A transformer's hood hangs on two hinges, and each needs a pin that can't be pulled out while the hood is shut and locked. A fitter must be able to draw it with the hood open. One pin should suit both hinges.

Each hinge is 73 long and has two knuckles with 8.4 mm bores. Both pins go in from the left. An M5 set screw with a flat 3.8 mm point goes through the middle of the hood's knuckle: 18.3 from the hinge's left end on the left hinge, 54.7 on the right. It can be reached only with the hood open, and then comes in from above, leaning 30° to the front.

The pin turns with the hood through 182°. A lip on the tank lies 20 below the pin's axis. The tank's top front edge is nearer: 10 below the axis and 11 behind it. Each pin carries half of a 34 kg hood, outdoors. That makes 2,000 pins a year.

Two things keep the pin: a bent tail stops it passing through to the right, and the set screw stops it coming back out. The tail is also the grip for drawing it, so no separate head is needed.

It is 8 mm 304 rod, which stays free in the knuckles outdoors. The shear is only 34 × 9.81/2/50 = 3.3 MPa.

The straight part is 83 long: 1 before the hinge, 73 in it and 9 beyond. The tail bends 50° on a 12 radius and runs on for 8. It reaches about 13 from the axis, so as it turns it clears the lip by about 7, and the tank's edge, √(10² + 11²) = 14.9 away, by only about 2.

Two spots are drilled 2.1 deep, at 19.3 and 55.7 from the start of the bend. One meets the screw in the left hinge, the other in the right. Seen from the right, they lie 210° anticlockwise from the tail, so that it hangs down with the hood open, and stands up, clear of the hood's back edge, with the hood shut. In the conical spot, the screw's point sits about 1 below the pin's surface. Both ends are chamfered 0.5.

The model, in CadQuery:

```python
"""Hinge pin. Its bent tail is its head. A set screw in the hood's knuckle keeps it, and is reached only with the hood open; it has a spot for either hinge. z = 0 is the start of the bend, 1 left of the hinge's left end; z runs to the right, and the tail bends toward x"""

import math
import cadquery as cq

KNUCKLE_L = 36
KNUCKLE_GAP = 1
HINGE_L = 2 * KNUCKLE_L + KNUCKLE_GAP
LEAF_PLAY = 0.3
PIN_OUT = 1
HINGE_PIN_D, HINGE_PIN_L, PIN_TAIL, PIN_BEND, PIN_BEND_R = 8, HINGE_L + 10, 8, 50, 12
HOOD_LEAF_OUT = (KNUCKLE_L + KNUCKLE_GAP) / 2 - LEAF_PLAY
KEEPER_TURN = 210
SPOT_D, SPOT_DEPTH, SPOT_SLOPE = 5.2, 2.1, math.tan(math.radians(31))  # a drill's point
PIN_SPOTS = [HINGE_L / 2 + PIN_OUT + side * HOOD_LEAF_OUT for side in (-1, 1)]

apex, r = HINGE_PIN_D / 2 - SPOT_DEPTH, SPOT_D / 2
spot = (
    cq.Workplane("XZ")
    .polyline([(apex, 0), (apex + SPOT_SLOPE * r, r), (HINGE_PIN_D, r), (HINGE_PIN_D, 0)])
    .close()
    .revolve(360, (0, 0), (1, 0))
    .rotate((0, 0, 0), (0, 0, 1), KEEPER_TURN)
)

bend = math.radians(PIN_BEND)
path = (
    cq.Workplane("XZ")
    .moveTo(0, HINGE_PIN_L)
    .lineTo(0, 0)
    .threePointArc(
        (PIN_BEND_R * (1 - math.cos(bend / 2)), -PIN_BEND_R * math.sin(bend / 2)),
        (PIN_BEND_R * (1 - math.cos(bend)), -PIN_BEND_R * math.sin(bend)),
    )
    .polarLine(PIN_TAIL, PIN_BEND - 90)
    .wire()
)
pin = (
    cq.Workplane("XY", origin=(0, 0, HINGE_PIN_L))
    .circle(HINGE_PIN_D / 2)
    .sweep(path)
    .faces("%PLANE")
    .edges()
    .chamfer(0.5)
)
for z in PIN_SPOTS:
    pin = pin.cut(spot.translate((0, 0, z)))

result = pin
```
